At each end of a welded robot frame, an upright has to tie the upper frame to the keel and carry the bumper's cross beam. Two go into each robot, 100 a year.

Heights are from the ground. The keel tube is 50 wide and spans 166 to 191 mm; it butts against the upright's inner face. The end tube's underside is at 354 mm. A 6 mm bulkhead, standing across the robot on both sides of the keel tube, is welded flat to the same inner face. The inner face is 428 mm from the robot's middle and the outer face must be at 458 mm. The beam, 25 mm square, is welded across the outer face with its axis at 232 mm.

The robot may push against a stake with 757 N, as low as 169 mm, which adds 48 N m at the beam. Rain and mud reach it.

All neighbours are welded steel, so a sawn length of S235 box tube does the job with two square cuts and no fixture of its own.

The inner and outer faces fix the depth at 30 mm, and keel and end tube fix the length at 188 mm. I choose a width of 60 mm, which overlaps the bulkhead by 5 mm on each side of the keel tube, so that the post's edges can be welded to that plate.

With a 2 mm wall and rounded corners the section modulus is about 3,390 mm³. The push, between keel and end tube, bends the post by 757 x 53.5 x 134.5 / 188 = 29 N m. Adding the whole 48 N m gives at most 77 N m, or 23 MPa.

The lower end stays open, so the tube needs no vent hole for welding.

The model, in build123d:

```python
"""Post, drawn lying along X about its middle. In the robot X stands upright, with the middle 260 mm above the ground; Y runs across the robot and Z along it."""

from build123d import *

FRAME_Z = 379
TUBE = 25
TUBE_WALL = 2
TUBE_R = 4
VENT_D = 5
POST_W, POST_D, KEEL_Z = 60, 30, 166
POST_H = FRAME_Z - TUBE - KEEL_Z
DOWN = (Align.CENTER, Align.CENTER, Align.MAX)
width = POST_W
height = POST_D
length = POST_H
vent = False

with BuildPart() as tube:
    with BuildSketch(Plane.YZ):
        RectangleRounded(width, height, TUBE_R)
        RectangleRounded(width - 2 * TUBE_WALL, height - 2 * TUBE_WALL, TUBE_R - TUBE_WALL, mode=Mode.SUBTRACT)
    extrude(amount=length / 2, both=True)
    if vent:  # lets the air out while both ends are welded shut
        Cylinder(VENT_D / 2, height, align=DOWN, mode=Mode.SUBTRACT)

result = tube.part
```
